This is the body of a greased worm drive that lifts a robot's arm. Datum: the worm wheel's axis, at the drive's mid-width; x along the worm, z up.

The wheel is 42 mm across. The worm lies 28.75 mm below it, 23 mm across and 22 long, with 16 mm hubs from x = -17 to 23. Its bearings, 26 mm outside, sit at x = -25 to -17 and 23 to 31. End plates close the case at x = ±32, with M3 screws at y = ±16 and z = -6.25 and -47.25; one has a 25.95 mm spigot that enters the worm's bore.

Side plates at y = ±20 carry the wheel's shaft. They have holes for M3 at (±28, -12), M4 at (±16, -46) and 3 mm dowels at (±27.5, -40), in x and z. A cover sits on top at z = 0.

Worm thrust reaches 944 N. The distance between worm and wheel must hold. Four a year.

Tooth contact depends on the worm's line and its distance from the wheel, so the case is one milled block of 6061-T6, 64 x 40 x 52 mm. A single 26 mm bore runs right through. It seats both bearings and the end plate's spigot, and so keeps all three in line.

The gear room is cut through from side to side, so it needs no deep pocketing, and the side plates close it. Its 22.5 mm radius clears the wheel by 1.5 mm. The sump below, 32 mm wide, leaves 16 mm of metal at each end for a bearing seat.

Two dowel holes in each side, bored 0.02 mm under size, fix the plates that carry the wheel, because screws in clearance holes could let the centres shift. The threads are 6.5 to 9 mm deep. About 10 mm of metal stays under the bore.

The part in CadQuery (millimetres):

```python
"""Gear case."""

import cadquery as cq

SIDES = (-1, 1)


def grid(x, y):
    return [(i * x / 2, j * y / 2) for i in SIDES for j in SIDES]


def shifted(points, by):
    return [(p[0] + by[0], p[1] + by[1]) for p in points]


PLATE = 4
PITCH = {3: 0.5, 4: 0.7}
TAP_RUN_OUT = 4  # pitches of drilled hole under a thread
LEAD_IN = 0.4
PRESS_IN_METAL = 0.02
MODULE = 1.5
TEETH = 25
WORM_D = 20
WORM_Z = -(MODULE * TEETH + WORM_D) / 2
CASE_X, CASE_W, CASE_H, ROOM_R, ROOM_X, ROOM_H, ROOM_CORNER = 32, 40, 52, 22.5, 16, 42, 8.5
FLANGE_RISE = 2
CASE_BORE = 26  # one bore takes both bearings and the end plate's spigot
FLANGE_HOLES, FLANGE_THREAD = shifted(grid(32, 41), (0, FLANGE_RISE)), 6.5
CASE_HOLES, POST_HOLES = ([(s * x, z) for s in SIDES] for x, z in ((28, -12), (16, -46)))
DOWEL_D, DOWEL_L, DOWELS = 3, 10, [(s * 27.5, -40) for s in SIDES]  # they fix the centre distance of worm and wheel


def drillings(face, points, d, depth, tapped=True):
    holes = face.pushPoints(points).circle(d / 2).extrude(-depth)
    if tapped:
        core = face.pushPoints(points).circle((d - PITCH[d]) / 2).extrude(-(depth + TAP_RUN_OUT * PITCH[d]))
        holes = holes.union(core)
    return holes


def gear_room():
    """Round for the wheel and open at the top, with a sump for the worm."""
    sump = (
        cq.Workplane("XY", origin=(0, 0, -ROOM_H))
        .box(2 * ROOM_X, CASE_W, ROOM_H, centered=(True, True, False))
        .edges("|Y")
        .fillet(ROOM_CORNER)
    )
    return cq.Workplane("XZ").circle(ROOM_R).extrude(CASE_W / 2, both=True).union(sump)


case = (
    cq.Workplane("XY", origin=(0, 0, -CASE_H))
    .box(2 * CASE_X, CASE_W, CASE_H, centered=(True, True, False))
    .edges("|Y")
    .edges("<Z")
    .fillet(2)
    .cut(gear_room())
)

bore = (
    cq.Workplane("XZ", origin=(0, 0, WORM_Z))
    .polyline([
        (-CASE_X, 0),
        (-CASE_X, CASE_BORE / 2 + LEAD_IN),
        (-CASE_X + LEAD_IN, CASE_BORE / 2),
        (CASE_X - LEAD_IN, CASE_BORE / 2),
        (CASE_X, CASE_BORE / 2 + LEAD_IN),
        (CASE_X, 0),
    ])
    .close()
    .revolve(360, (0, 0, 0), (1, 0, 0))
)
case = case.cut(bore)

front = cq.Workplane("XZ", origin=(0, -CASE_W / 2, 0))
for holes in (
    drillings(front, CASE_HOLES, 3, 7),
    drillings(front, POST_HOLES, 4, 9),
    drillings(front, DOWELS, DOWEL_D - PRESS_IN_METAL, DOWEL_L - PLATE + 0.5, tapped=False),
):
    case = case.cut(holes).cut(holes.mirror("XZ"))

end = cq.Workplane("YZ", origin=(CASE_X, 0, WORM_Z))
flange_holes = drillings(end, FLANGE_HOLES, 3, FLANGE_THREAD)
case = case.cut(flange_holes).cut(flange_holes.mirror("YZ"))

result = case
```
